A safety line holds a walking robot whenever it stumbles. The line hooks into a standard eye bolt, and this bracket joins the eye bolt to the top of the torso.

Needed:
- On top, on the centre line, an upright DIN 580 M10 eye bolt with a 17 mm thread and a 25 mm collar.
- Below, a flat bridge plate 10 thick. Two M5 x 20 screws come up through it, 34 either side of the centre line.
- The bridge is solid for only 22 fore and aft under the bracket.
- A fall pulls upward with 1,100 N, nearly straight.
- Five a year, with as little weight as is sensible.

The pull comes in at one thread and leaves by two, 550 N each, so the shape is a small arch: 88 wide at the foot, 32 at the top, 50 high. Milled 6061-T6 is strong enough.

It is 18 thick, which fits the bridge's solid strip and leaves 4 on each side of the M10 thread. The eye's collar overhangs by 3.5 front and back, which I accept for a pull that is nearly straight.

The M10 thread is 20 deep for the bolt's 17. A window of 52 x 16 lightens the foot and stays 3.5 below the tap hole. Over the window the arch is 28 high; with the M10 hole taken out it sees about 550 x 34 / (8 x 28² / 6) = 18 MPa.

The foot's M5 threads are 12.5 deep, and the screws reach 10 into them.

The part in build123d (millimetres):

```python
"""Lifting bracket."""

from build123d import *

PITCH = {3: 0.5, 4: 0.7, 5: 0.8, 6: 1, 8: 1.25, 10: 1.5}
THREAD_L = 12.5
LIFT_H = 50
LIFT_T = 18
LIFT_SCREW_X = 34
DOWN = (Align.CENTER, Align.CENTER, Align.MAX)
X, Y, Z = Vector(1, 0, 0), Vector(0, 1, 0), Vector(0, 0, 1)


def at(origin, z=Z, x=None):
    """A place whose z axis points along z."""
    return Plane(origin=origin, z_dir=z, x_dir=x if x is not None else X if abs(Vector(z).X) < 0.9 else Y).location


def both(points):
    """Points and their mirror images in x."""
    return [(s * p[0], *p[1:]) for p in points for s in (1, -1)]


def mirrored(side):
    """The corners of a symmetric outline, from those of its +x side."""
    return [*side, *[(-x, y, r) for x, y, r in reversed(side) if x]]


def rounded(corners, r=0):
    """A face from corners (x, y, radius); a corner without a radius takes r."""
    with BuildSketch() as sketch:
        with BuildLine():
            FilletPolyline(*[c[:2] for c in corners], radius=[c[2] if len(c) > 2 else r for c in corners], close=True)
        make_face()
    face = sketch.face()
    return face if face.normal_at().Z > 0 else -face


def bore(d, depth, lead_in=0):
    Cylinder(d / 2, depth, align=DOWN, mode=Mode.SUBTRACT)
    if lead_in:
        Cone(d / 2, d / 2 + lead_in, lead_in, align=DOWN, mode=Mode.SUBTRACT)


def tapped(d, depth):
    """A blind thread, and the tap drill's hole under it."""
    bore(d, depth)
    bore(d - PITCH[d], depth + 3 * PITCH[d])


with BuildPart() as bracket:
    with BuildSketch():
        add(rounded(mirrored([(44, 0, 1), (44, 18, 6), (16, LIFT_H, 4)])))
        add(rounded(mirrored([(26, 6, 5), (26, 22, 5)])), mode=Mode.SUBTRACT)
    extrude(amount=LIFT_T / 2, both=True)
    with Locations(*[at(p, -Y) for p in both([(LIFT_SCREW_X, 0, 0)])]):
        tapped(5, THREAD_L)
    with Locations(at((0, LIFT_H, 0), Y)):
        tapped(10, 20)  # DIN 580 eye bolt

result = bracket.part
```
